For a parallel gripper we need 6,000 jaws a year, two in each. Datum: the driving ball's axis in X, outward positive, and the guide rail's underside in Z. The ball, 4.97 mm across, comes from below, its centre between Z 5.6 and 6.4, on a neck that tilts 19.7 degrees either way.

The rail is a channel 11.2 mm wide with its floor at Z 3.5 and its top at 9.5. Crossed rollers, 2.5 × 2.4 mm, run at Y ±5.3, Z 6.1; each row is 15.5 mm long and shifts 4.5 mm against the jaw. In X there is room from −9.5 to 12.5. The rail's end plates leave an opening 10.7 mm wide.

The grip face stands at X −1.35. Customers' fingers take two M4 along X, 9 mm apart, the first 5 mm from the tip. Worst load: 90 N along X, 20 mm out from the root. Clean and dry.

The rollers set the foot. A 15.5 mm row that shifts 4.5 mm needs 20 mm of raceway, so the foot is 21.5 mm long, which leaves room for a lead-in at each end. The load tips the jaw with 90 × 25 / 15.5 / 2 / cos 45° = 103 N on a roller. That calls for hard flanks: 420 bar, milled, hardened and ground.

The foot is 10 mm wide with a 90 degree raceway in each side, and clears the channel's floor by 0.2 mm. A 5 mm round socket from below takes the ball, which can slide and tilt in it; a 0.5 mm chamfer at its mouth also clears the neck.

The post is 8 mm thick and 20 mm tall. At the lower M4 hole it sees 90 × 14 / 64 = 20 MPa, so strength is no concern. The finger threads run right through, so a finger can go on either face.

The model, in CadQuery:

```python
"""Jaw."""

from math import radians, sqrt, tan
import cadquery as cq

EDGE = 0.3  # broken edges and lead-ins
ROOT_R = 0.5  # inside corners of hardened pieces
MOUTH = 0.15  # chamfer at the mouth of a thread
POINT = 1 / tan(radians(59))  # height of a drill's point over its radius
REAM_STOCK = 0.2
SEAL_LEAD = 30  # angle of the raceways' lead-ins, which the rollers pass
JAW_STROKE = 9
CLOSED_GAP = 16.3
PIVOT_X = 14
BALL_X = PIVOT_X + JAW_STROKE / 2
RACE_Y, RACE_Z, RELIEF_W = 5.3, 6.1, 0.6  # the rollers' centre line
ROLLER_D = 2.5
PRELOAD = 0.002  # on each roller: every guide is gauged, and gets the grade of roller that gives it
RACE_W = ROLLER_D - PRELOAD  # between opposite flanks
RACE_HALF = RACE_W / sqrt(2)  # from the centre line to the root of a 90 degree raceway
RACE_LEAD, RACE_LEAD_R = 0.4, 0.4  # lead-in at each end of each raceway
POST_T, POST_L = 8, 20
JAW_W = 10
FOOT_Z, FOOT_TOP, FOOT_IN, FOOT_OUT = 3.7, 11, -9.2, 12.3
POST_IN = CLOSED_GAP / 2 - (BALL_X - JAW_STROKE)
JAW_TIP = FOOT_TOP + POST_L
FINGER_EDGE, FINGER_PITCH = 5, 9  # two M4 for the user's finger
FINGER_HOLES = (JAW_TIP - FINGER_EDGE, JAW_TIP - FINGER_EDGE - FINGER_PITCH)
SOCKET_D, SOCKET_END, SOCKET_LEAD = 5, 8.3, 0.5  # its lead-in also clears the lever's neck

FOOT_ENDS = [
    cq.Plane(origin=(x, 0, 0), xDir=(0, side, 0), normal=(side, 0, 0))
    for x, side in ((FOOT_OUT, 1), (FOOT_IN, -1))
]


def raceway(side):
    """A 90 degree raceway with its grinding relief, which points inward."""
    flank = RACE_HALF - RELIEF_W / 2  # where the relief leaves the flanks
    section = [
        (0, RACE_HALF),
        (-RACE_HALF, 0),
        (0, -RACE_HALF),
        (flank, -RELIEF_W / 2),
        (RACE_HALF, -RELIEF_W / 2),
        (RACE_HALF, RELIEF_W / 2),
        (flank, RELIEF_W / 2),
    ]
    return (
        cq.Workplane("YZ")
        .polyline([(side * (RACE_Y - y), RACE_Z + z) for y, z in section])
        .close()
        .extrude(FOOT_OUT, both=True)
    )


def race_mouth(depth):
    """Section of a raceway's lead-in, at a depth under an end face."""
    wider = (RACE_LEAD - depth) * tan(radians(SEAL_LEAD))
    width = RACE_W + 2 * wider
    section = cq.Sketch().rect(width, width, angle=45).vertices().fillet(RACE_LEAD_R + wider)
    return section.moved(cq.Location(cq.Vector(0, 0, -depth)))


def race_lead_in(end, side):
    """The lead-in of one raceway at an end face."""
    return (
        cq.Workplane(end)
        .center(side * RACE_Y, RACE_Z)
        .placeSketch(race_mouth(0), race_mouth(RACE_LEAD))
        .loft()
    )


jaw = (
    cq.Workplane("XZ")
    .moveTo(FOOT_IN, FOOT_Z)
    .lineTo(FOOT_IN, FOOT_TOP)
    .lineTo(POST_IN - ROOT_R, FOOT_TOP)
    .tangentArcPoint((ROOT_R, ROOT_R))
    .lineTo(POST_IN, JAW_TIP)
    .lineTo(POST_IN + POST_T, JAW_TIP)
    .lineTo(POST_IN + POST_T, FOOT_TOP + ROOT_R)
    .tangentArcPoint((ROOT_R, -ROOT_R))
    .lineTo(FOOT_OUT, FOOT_TOP)
    .lineTo(FOOT_OUT, FOOT_Z)
    .close()
    .extrude(JAW_W / 2, both=True)
)
jaw = jaw.edges("|Z").edges("<Z").chamfer(EDGE)
jaw = jaw.faces(">Z").edges().chamfer(EDGE)

post_edges = (
    cq.Workplane("XY", origin=(POST_IN + POST_T / 2, 0, FOOT_TOP + ROOT_R))
    .rarray(POST_T, JAW_W, 2, 2)
    .polygon(4, 2 * EDGE)
    .extrude(POST_L)
)
jaw = jaw.cut(post_edges)

for side in (1, -1):
    jaw = jaw.cut(raceway(side))
for end in FOOT_ENDS:
    for side in (1, -1):
        jaw = jaw.cut(race_lead_in(end, side))

# drilled, reamed socket with its lead-in
drill_r = (SOCKET_D - REAM_STOCK) / 2
socket = (
    cq.Workplane("XZ")
    .polyline(
        [
            (0, FOOT_Z),
            (SOCKET_D / 2 + SOCKET_LEAD, FOOT_Z),
            (SOCKET_D / 2, FOOT_Z + SOCKET_LEAD),
            (SOCKET_D / 2, SOCKET_END),
            (drill_r, SOCKET_END),
            (0, SOCKET_END + POINT * drill_r),
        ]
    )
    .close()
    .revolve(360, (0, 0, 0), (0, 1, 0))
)
jaw = jaw.cut(socket)

finger_holes = (
    cq.Workplane("YZ", origin=(POST_IN, 0, 0))
    .pushPoints([(0, z) for z in FINGER_HOLES])
    .circle(4 / 2)
    .extrude(POST_T)
)
jaw = jaw.cut(finger_holes)
jaw = (
    jaw.edges("%CIRCLE")
    .filter(lambda e: abs(e.radius() - 4 / 2) < 1e-4)
    .chamfer(MOUTH)
)

result = jaw
```
